Four deck-lift levers on a slope mower each turn on a steel sleeve, and this part clamps that sleeve to the body's side wall; 2,000 are needed a year, exposed to wet grass and dust. From the wall's outer face inward, it passes a 10.5 mm hole in 4 mm plate, then the sleeve, 74 mm long with a 10.2 mm bore, and then a washer 2 mm thick with an 8.4 mm bore, which also keeps the lever on. At two of the four places a moving rubber track passes 15 mm outside the wall, so no tool reaches that end there once the track is on, and the lever's load of up to 2,500 N leaves about 1,200 N across the part at the wall.

At two of the four places no tool reaches the track side, so the outer end gets a plain round head, 22 mm across and 7 mm high, which leaves 8 mm to the track. All the tightening is done from inside.

The stack of wall and sleeve is 78 mm. The 10 mm shank is only 75 mm long and ends inside the sleeve, so the nut clamps the sleeve and doesn't run up against the shoulder. An M8 end, 18 mm long with its relief, takes the washer and a lock nut. A 3 mm hexagon socket in the thread's end holds the bolt still while the nut goes on.

At the wall, 1,200 N on a 10 mm shank is about 15 MPa in shear, so diameter is set by fit and clamping, not strength. It is turned from C45 bar, with a relief behind the thread, and zinc plated.

CAD program (FreeCAD, mm):

```python
"""Pivot bolt."""

import math
import FreeCAD as App
import Part
from FreeCAD import Vector

PLATE = 4
PLAY = 0.5
HALF = 300
INNER = HALF - PLATE
SECTION = 40
PIVOT_D = 10
BUSH_FLANGE = 1
LEVER_HUB_L = 30
SHIM = (17, 24, 1)
LEVER_FACE = INNER - SECTION - SHIM[2] - PLAY - BUSH_FLANGE
SLEEVE_L = INNER - LEVER_FACE + LEVER_HUB_L + BUSH_FLANGE + PLAY
PIVOT_SHANK = PLATE + SLEEVE_L - 3
PIN_THREAD = 18
PIN_RELIEF, PIN_SOCKET = (6.2, 2.5), (3, 4, 6)  # diameter and width; flats, depth and drilled depth


def turned(profile):
    """The section of a solid round piece."""
    corners = [(0, profile[0][1]), *profile, (0, profile[-1][1]), (0, profile[0][1])]
    return Part.Face(Part.makePolygon([Vector(x, 0, z) for x, z in corners]))


def pin_profile(d, shank, head_d, head_h):
    """A round-headed shoulder bolt with an M8 end, from the tip up; the head bears on z = 0."""
    r, tip = d / 2 - 0.03, -shank - PIN_THREAD
    neck, width = PIN_RELIEF[0] / 2, PIN_RELIEF[1]
    return [(3.1, tip), (4, tip + 0.9), (4, -shank - width), (neck, -shank - width), (neck, -shank), (r - 0.3, -shank), (r, -shank + 0.3), (r, 0), (head_d / 2, 0), (head_d / 2, head_h - 1), (head_d / 2 - 1, head_h)]


def shoulder_bolt(d, shank, *head):
    flats, deep, drilled = PIN_SOCKET
    tip = -shank - PIN_THREAD
    bolt = turned(pin_profile(d, shank, *head)).revolve(Vector(0, 0, 0), Vector(0, 0, 1), 360)
    corner_r = flats / 2 / math.cos(math.radians(30))
    corners = [Vector(corner_r * math.cos(math.radians(60 * k)), corner_r * math.sin(math.radians(60 * k)), tip) for k in range(6)]
    socket = Part.Face(Part.makePolygon(corners + corners[:1])).extrude(Vector(0, 0, deep))
    bolt = bolt.cut(socket)
    bolt = bolt.cut(Part.makeCylinder(flats / 2, drilled, Vector(0, 0, tip)))
    return bolt.removeSplitter()


PIVOT_BOLT = (PIVOT_D, PIVOT_SHANK, 22, 7)

result = shoulder_bolt(*PIVOT_BOLT)
Part.show(result)
```
